- One wall of the mould and holder for an upright acrylamide gel. Buffer must reach the gel's top edge through it.
- Datum: middle of the plate's foot.
- Gel: 83 mm wide, its top at 75 mm.
- Behind it: a flat plate 101 × 83 mm, held off by a 9 mm strip along each side edge.
- In front: a U-shaped seal with centreline at x = ±45, from 9 to 81 mm high, round a chamber 83 mm wide. It presses with about 55 N.
- A comb, 77 mm wide at its shoulder, rests on the edge at 75 mm.
- The holder is 102 mm wide; its clamp leaves 1.75 to 2.5 mm for this plate.
- Handled bare-handed; rinsed often; 4 to 60 °C.
- Yearly need: 10,000.

A gel of even thickness needs a flat, clear, scratch-resistant wall. Float glass comes that way, so the plate is cut from 2 mm soda-lime sheet, a stock thickness within the clamp's range. Plastic would scratch in use, and oxygen held in it can stop acrylamide from setting at the surface.

The outline is 101 × 83 mm, the same as the flat plate, so both stand on one foot and their edges line up. It leaves 0.5 mm a side in the holder.

The notch is 83 mm wide and 8 mm deep, which puts its edge at 75 mm, level with the gel's top. The two horns left beside it are 9 mm wide. They back the side strips and carry the seal, whose centreline runs 3.5 mm outside the notch.

The notch's inner corners have a 3 mm radius, since a sharp corner in glass starts cracks. The comb's 77 mm shoulder just clears them. All edges are ground for bare hands.

The model, in CadQuery:

```python
"""Notched plate."""

import cadquery as cq

GLASS_W, GLASS_H, GLASS_T, NOTCH_R = 101, 83, 2, 3
GEL_W = 83
GEL_H = 75

notch = (
    cq.Workplane("XY")
    .center(0, GEL_H + GLASS_H / 2)
    .rect(GEL_W, GLASS_H)
    .extrude(GLASS_T)
    .edges("|Z")
    .fillet(NOTCH_R)
)

plate = (
    cq.Workplane("XY")
    .center(0, GLASS_H / 2)
    .rect(GLASS_W, GLASS_H)
    .extrude(GLASS_T)
    .cut(notch)
)

result = plate
```
